This piece joins a hinged trunking band to the rigid steel channel at its end. Distances run from its band-side end face and from the middle of the 92 x 27.5 mm section. The first link's mouth starts 2.5 mm ahead; it is 25.5 x 86 mm at its face and narrows to 24.5 x 86 mm over 3 mm; two upright 6.5 mm pins, 6.5 mm ahead at mid-depth, reach from 3 to 6.25 mm inside the outline. It swings 10.7 degrees each way. Behind, the 1 mm channel covers back and sides from 11.75 to 20.75 mm, up to 10.3 mm forward of mid-depth. Its 3.3 mm holes lie at 16.25 mm: two in the back at ±30, one in each side 5.5 mm forward. A notched rubber gland follows. Seen from the front with the band to the left, its notch runs from 30.25 to 38 mm above the middle, 2.25 mm in from the front and 1.5 mm deep. Four 9.5 mm cables pass at ±7.5 and ±22.5 mm, drifting 1 mm forward; two of 5.7 mm splay 9 degrees outward from ±34.7 mm. Loads are a 250 N pull and 8.2 N m at the end of swing. 5,000 a year.

A pull of 250 N on two pins is 125 N each. The 8.2 N m weighs more: at the end of swing the ribs meet 12.8 mm to the side of the pins, which puts 8,200 / 12.8 = 640 N on them, 320 N each. The hinge can still be plastic. I mould the whole piece in flame-retardant PA6-GF30, parted at the shoulder, with slides for eyes and rivet holes.

The neck is 23 x 85.5 mm, which leaves 1.25 mm a side at the mouth's face, where the full swing takes 1 mm, and 0.75 mm past the flare. Its eyes are 6.7 mm in 3 mm walls. The 2.95 mm ahead of each hole shears at 320 / (2 x 2.95 x 3) = 18 MPa, where moist PA6-GF30 takes about 40.

Behind the shoulder the body steps in by 1 mm, so the channel lies flush. The wall there is thin, so pads bring it to 3 mm under each rivet.

A 2 mm cross wall guides the cables. Its ways are 2 mm larger than they are, with 0.5 mm rounded edges. The live ways sit 0.5 mm forward, halfway along the cables' drift, and the earth ways at ±35 mm follow the splay. A small tooth on the rear face keys the gland.

The part in CadQuery (millimetres):

```python
"""Pin cuff. The male end: its neck enters the first link.

The end face from which the brief's distances run is the shoulder at x = 1.25; the neck points to -x, the front to -y.
"""

from math import radians, tan
import cadquery as cq

HEIGHT, DEPTH, CORNER = 92, 27.5, 3  # mates with the range's straight lengths; IEC 61439-6 leaves the section to the maker
FRONT, BACK = -DEPTH / 2, DEPTH / 2
DRAFT, PLAY, ROUND = 0.5, 0.25, 0.4
SIDES = (1, -1)


def pair(x, z):
    return [(x, side * z) for side in SIDES]


WAY_PITCH = 15
WAYS = [WAY_PITCH * k for k in (1.5, 0.5, -0.5, -1.5)]
CABLE_D = 9.5  # over its shrunk-on polyolefin sheath, which runs on through the gland
EARTH_D, EARTH_Z = 5.7, 34.5  # 2 x 10 mm2 of fine tinned strands in XLPE
EARTH_RAKE = 9  # from the last groove, cuff and gland lead each earth cable outward, clear of a brass pillar behind the gland
COMB_PLAY = 2
COMB_R = 0.5
GROOVE = 2.5
NECK, NECK_WALL, NECK_DEPTH = 10, 1.2, 23  # stays under the next rib, too close for a 1 mm wire
PIVOT, EYE_D, EAR_R = 4, 6.7, 6.3  # hinge inside the mouth
PIN_WALL, EYE_WALL = 3, 3  # top and bottom of rib and neck
PIN_L = PIN_WALL + PLAY + EYE_WALL
CUFF_END = 22
CUFF_WALL = 2.75
CUFF_COMB = 2
RIVET_X = 17.5
RIVET_Y = -5.5
RIVET_Z = 30
RIVET_HOLE = 3.3
RIVET_GRIP, RIVET_PAD = 4, 7  # the cuff is thicker under each rivet
SHEET, CHANNEL_START, TONGUE_Y = 1, 13, -10.3
GLAND_LIP = 8.5
TOOTH_L, TOOTH_T, TOOTH_H = 1.5, 2, 7
TOOTH_Z = HEIGHT / 2 - GLAND_LIP - PLAY - TOOTH_H
TUBE_Y = -1


def across(x):
    """The plane across the run: sketch x is y, sketch y is z."""
    return cq.Workplane("YZ", origin=(x, 0, 0))


def facing(y):
    """The plane that looks to the front: sketch x is x, sketch y is z."""
    return cq.Workplane("XZ", origin=(0, y, 0))


def section(inset=0, depth=None):
    """The trunking's outline, made smaller by inset."""
    return (
        cq.Sketch()
        .rect(depth or DEPTH - 2 * inset, HEIGHT - 2 * inset)
        .vertices()
        .fillet(max(CORNER - inset, 0.6))
    )


def cable_ways(play, y, earth, length):
    """A hole for each of the six cables, larger than it by play"""
    cables = across(0).pushPoints([(y, z) for z in WAYS]).circle((CABLE_D + play) / 2).extrude(length)
    earths = across(0).pushPoints(pair(0, earth)).circle((EARTH_D + play) / 2).extrude(length)
    return cables.add(earths).combine()


def earth_height(x):
    return EARTH_Z + x * tan(radians(EARTH_RAKE))


def hollow(x, outline, depth):
    """A drafted room with a rounded floor."""
    mouth = cq.Plane(origin=(x, 0, 0), xDir=(0, 1, 0), normal=(-1, 0, 0))
    return (
        cq.Workplane(mouth)
        .placeSketch(outline)
        .extrude(depth, taper=DRAFT)
        .faces("<X")
        .edges()
        .fillet(ROUND)
    )


def neck():
    """The half of a hinge that has the eyes, on a shoulder at x = 0."""
    eye = (GROOVE + PIVOT, 0)
    length = eye[0] + EAR_R
    ears = (
        cq.Workplane("XY")
        .rect(2 * NECK, DEPTH)
        .extrude(HEIGHT, both=True)
        .union(
            cq.Workplane("XY")
            .center(*eye)
            .ellipse(EAR_R, NECK_DEPTH / 2 - NECK_WALL)
            .extrude(HEIGHT, both=True)
        )
        .cut(cq.Workplane("XY").center(*eye).circle(EYE_D / 2).extrude(HEIGHT, both=True))
    )
    return (
        across(0)
        .placeSketch(section(PIN_WALL + PLAY, NECK_DEPTH))
        .extrude(length + 1, taper=DRAFT)
        .cut(hollow(length + 1, section(PIN_L, NECK_DEPTH - 2 * NECK_WALL), length + 1))
        .intersect(ears)
    )


def with_comb(body, y, earth):
    """Six ways through the body's cross wall, rounded on both sides"""
    return (
        body.cut(cable_ways(COMB_PLAY, y, earth, CUFF_END))
        .edges("%CIRCLE")
        .filter(lambda edge: edge.radius() > EYE_D / 2 + PLAY)
        .fillet(COMB_R)
    )


def cuff(floor):
    """The long last rib, hollow down to its comb at floor, with a rebate for the channel."""
    rebate_end = CHANNEL_START + CUFF_END
    rebate = (
        cq.Workplane("XY")
        .polyline(
            [
                (CHANNEL_START, TONGUE_Y),
                (rebate_end, TONGUE_Y - CUFF_END * tan(radians(DRAFT))),
                (rebate_end, DEPTH),
                (CHANNEL_START, DEPTH),
            ]
        )
        .close()
        .extrude(HEIGHT, both=True)
    )
    back_pads = (
        across(floor)
        .pushPoints(pair(BACK - CUFF_WALL, RIVET_Z))
        .rect(2 * (RIVET_GRIP - CUFF_WALL), RIVET_PAD)
        .extrude(CUFF_END - floor, taper=DRAFT)
    )
    end_pads = (
        across(floor)
        .pushPoints(pair(RIVET_Y, HEIGHT / 2 - CUFF_WALL))
        .rect(RIVET_PAD, 2 * (RIVET_GRIP - CUFF_WALL))
        .extrude(CUFF_END - floor, taper=DRAFT)
    )
    back_holes = (
        facing(BACK)
        .pushPoints(pair(RIVET_X, RIVET_Z))
        .circle(RIVET_HOLE / 2)
        .extrude(2 * CUFF_WALL)
    )
    end_holes = (
        cq.Workplane("XY")
        .center(RIVET_X, RIVET_Y)
        .circle(RIVET_HOLE / 2)
        .extrude(HEIGHT, both=True)
    )
    # keys the gland
    tooth = cq.Workplane("XY", origin=(CUFF_END, FRONT + PLAY, TOOTH_Z)).box(
        TOOTH_L, TOOTH_T, TOOTH_H, centered=False
    )
    return (
        across(GROOVE / 2)
        .placeSketch(section())
        .extrude(CUFF_END - GROOVE / 2, taper=DRAFT)
        .cut(rebate)
        .union(
            across(CHANNEL_START)
            .placeSketch(section(SHEET))
            .extrude(CUFF_END - CHANNEL_START, taper=DRAFT)
        )
        .cut(hollow(CUFF_END, section(CUFF_WALL), CUFF_END - floor))
        .union(back_pads)
        .union(end_pads)
        .cut(back_holes)
        .cut(end_holes)
        .union(tooth)
    )


floor = GROOVE / 2 + CUFF_COMB
part = cuff(floor).union(
    neck().rotate((0, 0, 0), (0, 1, 0), 180).translate((GROOVE / 2, 0, 0))
)

result = with_comb(part, TUBE_Y / 2, earth_height(floor))
```
